- Carries a 23 kg pickup battery: 1,130 N down in bumps, without lasting set.
- Datum: clamp-bolt axis at battery-base level; x toward the wing, y toward the battery, z up (mm).
- Battery base: 260 long, centred at x 18; 173 to 180 wide, far edge at y 198; ledge 10.5 high. The far side is out of reach when fitting.
- Clamp: M8 weld nut underneath, 10.4 pilot, 14 across flats. Its wedge block thrusts 0.85 kN toward +y and needs locating faces 72 apart at y 8, 50° to x, opening toward the battery.
- Level bracket: face at z 4, M8 bolt at (-157.5, 149.5).
- Wing: vertical face, 2° off square to x, M8 bolts at (273.4, 172, 22), (277.8, 48, 22), (279.6, -3.4, -26.5), (279.9, -13.4, -87.5).
- Bolts scatter 1 mm; washers are 24.
- Acid must drain under the battery; salt, -40 to 100 °C.
- 2.2 kg at most; 20,000 a year.

Bolts in two planes, a dished floor and 20,000 a year suit one drawn pressing. It is 2 mm S355MC; 2.5 mm would weigh about 2.3 kg.

- **Stiffness:** a skirt deepens from 12 to 103 mm toward the low wing bolts. A 12 mm rim stiffens the far side.
- **Far hold-down:** two 43 mm hooks, cut from the deck, curl 50° past upright. They meet the 10.5 mm ledge and reach 5 mm over it. Beads stiffen their bends.
- **Clamp:** the deck bulges out to give the nut a flat land, with a 10.5 mm hole for its pilot. Two lanced tabs locate the block.
- **Body:** the tongue rises 6 mm, so its underside meets the bracket at z 4. Openings of 11 to 14 mm width allow at least 1.5 mm of scatter.
- **Drain:** the pan falls 1.5° to a 14 mm hole.

Black electrocoat protects the steel. The bend under the far ear, at an estimated 347 MPa against 355, needs a load test.

The model, in build123d:

```python
"""Tray. The deck's top, where the battery stands, is z = 0. The clamp bolt's axis is at x = 0, y = -98.5: add 98.5 to y for the brief's y."""

from functools import cache
from math import radians, sin, tan
from build123d import *

T = 2  # the sheet's thickness
DRAW_R, SLOPE = 7, 32  # radius and wall angle of the drawn steps
BEND_R, BEND_K = 3, 0.4  # inside radius of the hooks and tabs, and where its neutral line lies in the sheet
FORM_X, FORM_Y, FORM_DEPTH, FORM_H = -176, 165, 115, 45  # the form runs on this far, past the trimmed edges
QUADRANTS = [(1, 1), (-1, 1), (-1, -1), (1, -1)]


def rectangle(x, y, length, width, radius):
    return [(x + i * length / 2, y + j * width / 2, radius) for i, j in QUADRANTS]


FLARE = 9  # kept the same round the bulge
SKIRT_Y, WAIST_Y, BULGE_Y = -78, -73, -116
DECK = [(-230, -16, 10), (-32, BULGE_Y, 60), (29, BULGE_Y, 42), (66, WAIST_Y, 22), (137, WAIST_Y, 30),
        (157, SKIRT_Y, 30), (350, SKIRT_Y, 10), (350, 180, 10), (-230, 180, 10)]
SKIRT = Plane.XZ.offset(-SKIRT_Y).rotated((-FLARE, 0, 0))
WAIST = Plane.XZ.offset(-WAIST_Y).rotated((-FLARE, 0, 0))
FIELD = [(199, -29, 22), (199, -75, 25), (320, -102, 12), (320, -29, 12)]
FIELD_DEPTH, FIELD_SLOPE = 3.5, 26
OPENING = (SKIRT.offset(-FIELD_DEPTH), [(208.5, -38.5, 12), (208.5, -66.5, 14), (263, -78.5, 8), (263, -38.5, 8)])
SKIRT_HOLE = (WAIST, (103.5, -34), 11.5)  # holes: face, centre, diameter
PAN = rectangle(13, 8, 258, 139, 28)
PAN_DEPTH, PAN_FALL = 7.5, 1.5  # depth at x = 0; degrees
DRAIN = (Plane.XY.offset(-PAN_DEPTH).rotated((0, PAN_FALL, 0)), (114.5, 5), 14)
NECK_Y, WINDOW_X = 11.5, 225
POCKET = rectangle(243, NECK_Y, 150, 121, 18)
POCKET_DEPTH, POCKET_SLOPE, POCKET_R = 5, 26, 30
WINDOW_CORNER = [(31.5, 43.5, 11), (18, 43.5, 1), (18, 48.5, 3.5)]
WINDOW = [(WINDOW_X + i * u, NECK_Y + j * v, r) for i, j in QUADRANTS for u, v, r in WINDOW_CORNER[::i * j]]
PAD_X, PAD_H = -123, 6
PAD = [(-220, -57, 14), (PAD_X, -5, 14), (PAD_X, 170, 14), (-220, 170, 14)]
LEDGE_X, LEDGE_Y, LEDGE_H, LEDGE_SLOPE = -137, 78.5, 5, 45
LEDGE = [(-210, LEDGE_Y, 9), (LEDGE_X, LEDGE_Y, 9), (LEDGE_X, 150, 9), (-210, 150, 9)]
TONGUE_HOLE = (Plane.XY.offset(PAD_H), (-157.5, 51), 14)
RIM_Y, BAY_Y, RIM_H, RIM_R = 94.5, 128.5, 12, 4
RIM = [(-260, RIM_Y, 0), (-129, RIM_Y, 20), (-61, BAY_Y, 30), (112, BAY_Y, 30), (181, RIM_Y, 200),
       (380, RIM_Y, 0), (380, 200, 0), (-260, 200, 0)]
SKEW = 2  # of the body's faces against the battery
FLANGE_X, FLANGE_R = 274, 6.5
EAR_H, EAR_FAR, EAR_NEAR, EAR_PITCH, EAR_SLOT_Z = 35.5, 90.5, -70.5, 124, 22
FLANGE = Plane.YZ.offset(FLANGE_X).rotated((0, 0, SKEW))
FLANGES = [(EAR_FAR, -110, 5), (EAR_FAR, EAR_H, 9), (71, EAR_H, 5), (7, 4.5, 12), (-42, EAR_H, 5), (EAR_NEAR, EAR_H, 9),
           (EAR_NEAR, -19.5, 5), (-110, -13.5, 8), (-124.5, -99, 3), (-60, -110, 5)]
RELIEF, RELIEF_R = 10, 6  # notches beside the flanges
EAR_SLOTS = [((NECK_Y + side * EAR_PITCH / 2, EAR_SLOT_Z), 14, 11, 0) for side in (-1, 1)]  # centre, length, width, angle
FLANGE_SLOTS = [*EAR_SLOTS, ((-102, -26.5), 15, 11, 90 - FLARE)]
FLANGE_HOLE = (FLANGE, (-112, -87.5), 11.5)
TONGUE_X, TONGUE_H, STEP_X = -170.5, 21, 267
SIDE = [(TONGUE_X, -11.5, 0), (290, -106, 0), (290, 42, 0), (STEP_X, 42, 0), (STEP_X, RIM_H, 0), (-127, RIM_H, 4),
        (-137, TONGUE_H, 10), (TONGUE_X, TONGUE_H, 3)]
CORNERS, CORNER_R = [(TONGUE_X, -47, -13), (FLANGE_X - RELIEF, RIM_Y + T / 2, RIM_H)], 2  # of the skirt and the rim
FOOT_H = 10.5  # the battery's ledge
HOOK_X, HOOK_Y, HOOK_PITCH = 18, 99.5, 93
HOOK_W, HOOK_L, HOOK_CORNER, HOOK_CURL = 43, 22, 3, 50
HOOK_RISE = FOOT_H - BEND_R - BEND_R / sin(radians(HOOK_CURL))  # the upright between root and curl
DART_Z, DART_CROWN, DART_R, DART_DEPTH, DART_BLEND = 4.5, 4, 12, 2.5, 4  # a bead from the root up to the lip
HOOKS = [Pos(HOOK_X + side * HOOK_PITCH / 2, HOOK_Y) for side in (-1, 1)]
GAP_W, GAP_ROOT = 62, -8.5
HOOK_GAP = [(HOOK_W / 2, GAP_ROOT, 3), (GAP_W / 2, GAP_ROOT, 4), (GAP_W / 2, HOOK_L, 8), (HOOK_W / 2, HOOK_L, 0)]
HOOK_WINDOWS = [[(at.position.X + side * u, HOOK_Y + v, r) for u, v, r in HOOK_GAP[::side]] for at in HOOKS for side in (-1, 1)]
GAUGE_HOLE = (Plane.XY, (HOOK_X, 111), 16)
TAB_X, TAB_Y, TAB_TURN = 40, -93.5, 50
TAB_W, TAB_L, TAB_CORNER = 11, 13, 1
TABS = [Pos(side * TAB_X, TAB_Y) * Rot(0, 0, side * TAB_TURN) for side in (-1, 1)]
NUT_Y = -98.5
NUT_HOLE = (Plane.XY, (0, NUT_Y), 10.5)  # DIN 929's hole, which centres the nut's pilot; its rolled-over edge is drawn sharp
DECK_HOLES = [DRAIN, TONGUE_HOLE, GAUGE_HOLE, NUT_HOLE]
DECK_WINDOWS = [(Plane.XY.offset(-POCKET_DEPTH), WINDOW), *[(Plane.XY, corners) for corners in HOOK_WINDOWS]]


def outline(corners):
    with BuildSketch() as sketch:
        with BuildLine():
            FilletPolyline([c[:2] for c in corners], radius=[c[2] for c in corners], close=True)
        make_face()
    return sketch.sketch


def blend(near, radius):
    """Rounds the run of edges that lies nearest a point."""
    fillet(edges().sort_by_distance(near)[0], radius)


def boss(plane, corners, height, slope, grow, foot=1, fall=0):
    """A boss with sloped walls and a round top edge, outlined in the plane and grown all over by grow."""
    with BuildPart() as part:
        with BuildSketch(plane.offset(grow - foot)) as sketch:
            add(outline(corners))
            offset(amount=foot / tan(radians(slope)) + grow * tan(radians(slope / 2)))
        extrude(amount=foot + height + sketch.sketch.bounding_box().max.X * tan(radians(fall)), taper=90 - slope)
        if fall:
            split(bisect_by=plane.offset(height + grow).rotated((0, -fall, 0)), keep=Keep.BOTTOM)
        fillet(faces().sort_by(Axis(plane.origin, plane.z_dir))[-1].edges(), DRAW_R + grow)
    return part.part


def lance(width, length, corner, skin, rise=0, curl=0):
    """What lies under a tab that is cut from y = 0 to length, bent upright about y = 0 and curled toward -y."""
    with BuildPart() as throat:
        with BuildSketch(Plane.YZ):
            with BuildLine():
                bend = JernArc((0, -skin), (1, 0), BEND_R + skin, 90)
                if curl:
                    bend = JernArc(Line(bend @ 1, bend @ 1 + (0, rise)) @ 1, (0, 1), BEND_R + skin, curl)
                Polyline(bend @ 1, bend @ 1 + (bend % 1) * length, (-length, -skin), (0, -skin))
            make_face()
        extrude(amount=width, both=True)
    tip = bend @ 1 + (bend % 1) * (length - rise - (BEND_R + BEND_K * T) * radians(90 + curl))
    back, front = (tip + (bend % 1).rotate(Axis.Z, 90) * (skin - depth) for depth in (T, -T / 2))
    with BuildPart() as part:
        with BuildSketch(Plane.YZ):
            Polygon((0, -T), (length, -T), (length, 0), back, front, (0, T / 2), align=None)
        extrude(amount=width / 2, both=True)
        fillet(edges().filter_by(Axis((0, 0, 0), (0, back.X - front.X, back.Y - front.Y))).sort_by(Axis.Z)[-2:], corner)
        add(throat.part, mode=Mode.SUBTRACT)
    return part.part


def dart(skin):
    """The spindle that presses the bead into a hook's front."""
    with BuildPart() as part:
        with BuildSketch():
            with Locations((0, DART_CROWN - DART_R)):
                Circle(DART_R + skin)
            split(bisect_by=Plane.ZX)
        revolve(axis=Axis.X)
    return Pos(0, BEND_R + DART_DEPTH - DART_CROWN, DART_Z) * Rot(180, 0, 0) * part.part


@cache
def drawn(skin, field=True):
    """All that lies under the drawn sheet's top face (skin = 0) or under its lower face (skin = T)."""
    sunk = [(Plane.XY, PAN, PAN_DEPTH, SLOPE, PAN_FALL, DRAW_R), (Plane.XY, POCKET, POCKET_DEPTH, POCKET_SLOPE, 0, POCKET_R)]
    if field:
        sunk.append((SKIRT, FIELD, FIELD_DEPTH, FIELD_SLOPE, 0, DRAW_R))
    with BuildPart() as part:
        # Deck and skirt, with the pan, the neck pocket and the skirt's field sunk into them
        add(boss(Plane.XY, DECK, 0, 90 - FLARE, -skin, foot=FORM_DEPTH))
        for plane, corners, depth, slope, fall, crest in sunk:
            mirror(boss(plane, corners, depth, slope, skin, fall=fall), about=plane, mode=Mode.SUBTRACT)
            fillet(edges(Select.NEW), crest - skin)
        # Tongue and far rim
        add(boss(Plane.XY, PAD, PAD_H, SLOPE, -skin))
        add(boss(Plane.XY.offset(PAD_H), LEDGE, LEDGE_H, LEDGE_SLOPE, -skin))
        split(bisect_by=Plane.YZ.offset(FORM_X))
        blend((PAD_X, RIM_Y, -skin), DRAW_R + skin)
        blend((LEDGE_X, RIM_Y, PAD_H - skin), DRAW_R + skin)
        with BuildSketch(Plane.XY.offset(FORM_H)):
            add(outline(RIM))
            offset(amount=-skin)
        extrude(amount=-FORM_H - FORM_DEPTH - skin)
        split(bisect_by=Plane.YZ.offset(FORM_X))
        blend((0, BAY_Y + skin, -skin), RIM_R + skin)
        # Wall of the two flanges
        with BuildSketch(FLANGE.offset(skin)):
            with Locations((0, FORM_H)):
                Rectangle(3 * FORM_Y, FORM_H + FORM_DEPTH + skin, align=(Align.CENTER, Align.MAX))
        extrude(amount=FORM_DEPTH)
        blend((FLANGE_X + skin, 0, -POCKET_DEPTH - skin), FLANGE_R + skin)
    return part.part


@cache
def formed(skin):
    """The same, trimmed from the near side, with the tabs and the hooks."""
    with BuildPart() as part:
        add(drawn(skin))
        with BuildSketch(Plane.XZ.rotated((0, 0, SKEW))):
            add(outline(SIDE))
        extrude(amount=FORM_Y, both=True, mode=Mode.INTERSECT)
        with Locations(*TABS):
            add(lance(TAB_W, TAB_L, TAB_CORNER, skin))
        with Locations(*HOOKS):
            add(lance(HOOK_W, HOOK_L, HOOK_CORNER, skin, HOOK_RISE, HOOK_CURL))
            add(dart(skin), mode=Mode.SUBTRACT)
        fillet(edges(Select.NEW), DART_BLEND - skin)
    return part.part


def flange_scrap():
    """What is cut away round the two flanges, with a relief notch at each end of their bends."""
    with BuildPart() as scrap:
        with BuildSketch(FLANGE.offset(-RELIEF)):
            Rectangle(2 * FORM_Y, 3 * FORM_DEPTH)
            add(outline(FLANGES), mode=Mode.SUBTRACT)
        extrude(amount=4 * RELIEF)
        fillet(faces().sort_by(Axis.X)[0].inner_wires()[0].edges(), RELIEF_R)
    return scrap.part


with BuildPart() as tray:
    add(formed(0))
    add(flange_scrap(), mode=Mode.SUBTRACT)
    add(formed(T), mode=Mode.SUBTRACT)
    for plane, corners in [*DECK_WINDOWS, OPENING]:
        with BuildSketch(plane):
            add(outline(corners))
        extrude(amount=2 * T, both=True, mode=Mode.SUBTRACT)
    for plane, at, d in [*DECK_HOLES, SKIRT_HOLE, FLANGE_HOLE]:
        with BuildSketch(plane):
            with Locations(at):
                Circle(d / 2)
        extrude(amount=2 * T, both=True, mode=Mode.SUBTRACT)
    with BuildSketch(FLANGE):
        for at, length, width, angle in FLANGE_SLOTS:
            with Locations(at):
                SlotOverall(length, width, rotation=angle)
    extrude(amount=2 * T, both=True, mode=Mode.SUBTRACT)
    for corner in CORNERS:
        blend(corner, CORNER_R)

result = tray.part
```
